We need the rear and left side of a laboratory shaker's housing, 350 x 355 mm outside. Datum: the bench under the machine's centre, y to the rear. The wall runs from z = 31 to 111 and meets the other half at x = 135 on the rear wall and y = -137.5 on the left.

On the rear wall, in (x, z):
- 60 mm fan, blowing in through a 57 mm mouth: (-25, 66), M4 screws 25 mm off centre each way.
- Mains inlet, body 47 x 27 mm: (-110, 70), M3 screws 20 mm above and below.
- Power board: M3 points at x = 13 and 127, z = 44 and 96.
- M4 earth studs: (-155, 50) and (-155, 70).

The deck's M3 screws enter from above at x = -151.5, y = 0 and ±110, and at y = 154, x = 0 and ±110. The pan's M5 screws rise through its floor, z = 13.5, at (-145.5, ±95). The left side is a hand grip for half of 15 kg. Wiped with ethanol; 1,000 a year.

Air, mains and one hand all enter through this half. It is an L of 1.2 mm DC01 steel with a single upright corner, laser-cut, folded, welded to the other half and powder-coated.

Eight upright slots admit the fan's air. They are 4 mm wide, too narrow for a finger, with 2 mm bars between them, and their lengths of 38 to 56 mm follow the fan's round mouth. Water running down the wall passes these slots and the inlet, so this is to be tested with a spill. The inlet's opening is 48 x 28 mm, which leaves its body 0.5 mm a side.

Fan screws pass through plain 4.5 mm holes. Inlet, board and deck points have 4.2 mm holes for clinched nuts and standoffs, since the sheet holds little more than two turns of M3.

At the top a 34 mm rim turns inward to carry the deck. On the left the wall folds in 21 mm as a grip and runs down as a leg, so the lifting force of 74 N goes straight to the pan.

CAD program (CadQuery, mm):

```python
"""Housing rear."""

import math

import cadquery as cq

CLEAR = {3: 3.4, 4: 4.5, 5: 5.5, 6: 6.6}  # screw holes, ISO 273 medium
CLINCH_HOLE = {3: 4.2, 5: 6.4}
STUD_D = 4


def corners(x, y):
    return [(-x, -y), (x, -y), (x, y), (-x, y)]


FOOT_H = 12
PAN_T = 1.5
FLOOR_Z = FOOT_H + PAN_T
BODY_W, BODY_D, BODY_H, BODY_T, BODY_TOP = 350, 355, 80, 1.2, 111
BODY_Z = BODY_TOP - BODY_H
RIM, WELD_BACK = 34, 40  # butt welds behind two corners, ground flush
LEG_X, LEG_L, LEG_FOOT, ARCH_L, ARCH_H = 154, 220, 16, 160, 4  # the side folds in as a hand grip and down as a leg
RELIEF_W, RELIEF_H = 0.6, 3  # a slit at each end of that fold
LEG_SCREWS = [(-145.5, -95), (-145.5, 95)]
DECK_SCREWS = [at for n in (-110, 0, 110) for at in ((-151.5, n), (n, 154))]
FAN_AT = (-25, 66)
FAN_SCREWS = corners(25, 25)
VENT_W, VENTS = 4, [(side * x, length) for x, length in ((3, 56), (9, 54), (15, 48), (21, 38)) for side in (-1, 1)]
INLET_AT = (-110, 70)
INLET_CUT = (48, 28)
INLET_PITCH = 40
WALL_EARTHS = [(-155, 70), (-155, 50)]
POWER_AT = (70, 70)
POWER_HOLES = corners(57, 26)


def section(workplane, points, t):
    """Section of a sheet bent at an inside radius of one thickness; its outer corners run anticlockwise."""
    start, corner, end = (cq.Vector(*p) for p in points)
    u, v = (corner - start).normalized(), (end - corner).normalized()
    centre = corner + (v - u) * (2 * t)
    middle = (u - v) * (t / math.sqrt(2))
    outline = [
        start,
        corner - u * (2 * t),
        centre + middle * 2,
        corner + v * (2 * t),
        end,
        end - u * t,
        centre - u * t + u * (2 * t),
        centre + middle,
        centre - v * t,
        start + v * t,
    ]
    p = [(q.x, q.y) for q in outline]
    return (
        workplane.moveTo(*p[0])
        .lineTo(*p[1])
        .threePointArc(p[2], p[3])
        .lineTo(*p[4])
        .lineTo(*p[5])
        .lineTo(*p[6])
        .threePointArc(p[7], p[8])
        .lineTo(*p[9])
        .close()
    )


def rear(x, z):  # workplane on the outside of the rear wall
    return cq.Workplane("XZ", origin=(x, BODY_D / 2, z))


bend, back = 2 * BODY_T, LEG_X - BODY_T
side_x, rear_y = -BODY_W / 2, BODY_D / 2
end_x, end_y = BODY_W / 2 - WELD_BACK, WELD_BACK - BODY_D / 2  # the welded ends

# walls
part = section(
    cq.Workplane("XY", origin=(0, 0, BODY_Z)),
    [(end_x, rear_y), (side_x, rear_y), (side_x, end_y)],
    BODY_T,
).extrude(BODY_H - bend)

# rims; the weld that fills the corner's relief is not drawn
side_rim = section(
    cq.Workplane("XZ", origin=(0, rear_y - bend, 0)),
    [(side_x + RIM, BODY_TOP), (side_x, BODY_TOP), (side_x, BODY_Z)],
    BODY_T,
).extrude(rear_y - bend - end_y)
rear_rim = section(
    cq.Workplane("YZ", origin=(side_x + bend, 0, 0)),
    [(rear_y, BODY_Z), (rear_y, BODY_TOP), (rear_y - RIM, BODY_TOP)],
    BODY_T,
).extrude(end_x - side_x - bend)
part = part.union(side_rim).union(rear_rim)

# hand grip and leg
part = part.cut(
    cq.Workplane("XY", origin=(0, 0, BODY_Z)).box(
        BODY_W, LEG_L + 2 * RELIEF_W, RELIEF_H, centered=(True, True, False)
    )
)
for points in (
    [(side_x, BODY_Z + RELIEF_H), (side_x, BODY_Z), (-LEG_X - 5, BODY_Z)],
    [(-back, FLOOR_Z + 5), (-back, BODY_Z + BODY_T), (-LEG_X - 5, BODY_Z + BODY_T)],
    [(-LEG_X, FLOOR_Z + 5), (-LEG_X, FLOOR_Z), (LEG_FOOT - LEG_X, FLOOR_Z)],
):
    part = part.union(section(cq.Workplane("XZ"), points, BODY_T).extrude(LEG_L / 2, both=True))
floor = cq.Workplane("XY", origin=(0, 0, FLOOR_Z))
part = part.cut(floor.box(BODY_W, ARCH_L, ARCH_H, centered=(True, True, False)))
part = part.cut(
    cq.Workplane("XY", origin=(0, 0, FLOOR_Z)).pushPoints(LEG_SCREWS).circle(CLINCH_HOLE[5] / 2).extrude(BODY_T)
)

# deck screws
part = part.cut(
    cq.Workplane("XY", origin=(0, 0, BODY_TOP)).pushPoints(DECK_SCREWS).circle(CLINCH_HOLE[3] / 2).extrude(-BODY_T)
)

# inlet, earth studs, standoffs and fan
part = part.cut(rear(*INLET_AT).rect(*INLET_CUT).extrude(BODY_T).edges("|Y").fillet(1))
part = part.cut(rear(*INLET_AT).rarray(1, INLET_PITCH, 1, 2).circle(CLINCH_HOLE[3] / 2).extrude(BODY_T))
part = part.cut(rear(*POWER_AT).pushPoints(POWER_HOLES).circle(CLINCH_HOLE[3] / 2).extrude(BODY_T))
part = part.cut(rear(0, 0).pushPoints(WALL_EARTHS).circle(STUD_D / 2).extrude(BODY_T))
part = part.cut(rear(*FAN_AT).pushPoints(FAN_SCREWS).circle(CLEAR[4] / 2).extrude(BODY_T))
for x, length in VENTS:
    part = part.cut(rear(*FAN_AT).pushPoints([(x, 0)]).slot2D(length, VENT_W, 90).extrude(BODY_T))

result = part
```
